A pair of hand shears needs a spring to push its two handles apart. The handles are steel channels hinged on one pin, which is our datum. They stand 48° apart when open and 1° when shut.

On the pin sits a spacer, 10 mm in diameter and 8 mm long, between ears 8.2 mm apart. Each channel's back has its inside face 14.7 mm out from the pin, measured square to the channel, from 64 mm behind the pin rearwards. The spring may push there.

On the way it must pass a blade's tail, a 3 mm plate on the middle plane, with its eye 31.5 mm behind the pin, 13.5 mm out and 6.3 mm in radius, where bosses fill the channel. The narrower channel is 8.2 mm wide inside.

Give at least 250 Nmm when open and no more than 700 Nmm when shut, for 50,000 strokes, in damp and oil. Annual quantity: 200,000.

A torsion spring fits round the spacer and pushes both channels directly. I form it from 1.7 mm spring steel wire of at least 1,900 N/mm² strength, then stress relieve it.

The coil has a mean diameter of 14.4 mm and about 3.4 turns. It is 7.6 mm high, so it fits between the ears. Its 12.7 mm bore shrinks by about 0.5 mm as it winds up, and still clears the spacer.

With the legs' bending counted, the rate is 7.4 Nmm a degree. Assembled with 38° of wind-up, it gives 280 Nmm open and 630 Nmm shut. The plain bending stress is then 32 × 630/(π × 1.7³) = 1,310 N/mm². That is high, so life must be tested.

Each leg leaves the coil at its outer face and runs beside the tail plate, in the lane between plate and wall. Behind the eye it bends at a knee and reaches the middle of the channel's back, about 66 mm behind the pin. The program draws the spring in this place, with the handles open. It must be formed with the ends of its legs 38° further apart than drawn, or it has no wind-up when open.

CAD program (CadQuery, mm):

```python
"""Spring, drawn as it sits in the open handles, already wound up 38 degrees: not its free shape. The origin is on the pin, in the middle plane."""

import cadquery as cq
from math import asin, atan2, cos, degrees, hypot, radians, sin, tan

TAIL_Y = 13.5  # tail screws from the centre line, at 0 degrees
BLADE_ARM, HANDLE_ARM = 57.5, 31.5  # tail screws behind the centre bolt and behind the handle pivot, at 0 degrees
BLADE_OPEN = 12  # degrees, each blade
SHEET = 1.5
SHANK_Y = 16.2
WIRE = 1.7
COIL_R = 7.2
COIL_PITCH = 1.75
COIL_TURNS = 3
KNEE, KNEE_R, KNEE_ANGLE = (-38, 3.8), 5, 20  # in its handle, each leg passes the tail and bends out to the channel's back


def turned(point, angle):
    p, a = cq.Vector(point), radians(angle)
    return cq.Vector(p.x * cos(a) - p.y * sin(a), p.x * sin(a) + p.y * cos(a), p.z)


def handle_angle(blade_angle):
    return degrees(asin(turned(BLADE_TAIL, -blade_angle).y / HANDLE_TAIL.Length) - atan2(TAIL_Y, HANDLE_ARM))


BLADE_TAIL, HANDLE_TAIL = cq.Vector(-BLADE_ARM, TAIL_Y), cq.Vector(-HANDLE_ARM, TAIL_Y)
HANDLE_OPEN = handle_angle(BLADE_OPEN)
LEG = (hypot(*KNEE) ** 2 - COIL_R ** 2) ** 0.5
LEG_ANGLE = degrees(atan2(KNEE[1], KNEE[0]) - atan2(COIL_R, -LEG)) - HANDLE_OPEN
COIL_WRAP = 360 * COIL_TURNS + 2 * (90 + LEG_ANGLE)
COIL_H = COIL_PITCH * COIL_WRAP / 360
FOOT_RISE = SHANK_Y - SHEET - WIRE / 2 * cos(radians(KNEE_ANGLE)) - KNEE[1]
FOOT = turned((KNEE[0] - FOOT_RISE / tan(radians(KNEE_ANGLE)), KNEE[1] + FOOT_RISE), -HANDLE_OPEN)


def spring_leg():
    """The corners of the leg in the inner handle: off the coil, along the wall to its knee, and into the middle of the channel's back."""
    return [*(turned((-x, COIL_R, COIL_H / 2), LEG_ANGLE) for x in (0, LEG)), FOOT]


leg = spring_leg()
other_leg = [cq.Vector(p.x, -p.y, -p.z) for p in reversed(leg)]
coil = cq.Wire.makeHelix(COIL_PITCH, COIL_H, COIL_R, cq.Vector(0, 0, -COIL_H / 2)).rotate(
    cq.Vector(0, 0, 0), cq.Vector(0, 0, 1), -LEG_ANGLE - 90
)
wire = cq.Wire.assembleEdges(
    [
        *cq.Wire.makePolygon(other_leg).fillet(KNEE_R).Edges(),
        *coil.Edges(),
        *cq.Wire.makePolygon(leg).fillet(KNEE_R).Edges(),
    ]
)
spring = (
    cq.Workplane(cq.Plane(origin=other_leg[0], normal=other_leg[1] - other_leg[0]))
    .circle(WIRE / 2)
    .sweep(cq.Workplane(obj=wire), transition="transformed")
)

result = spring
```
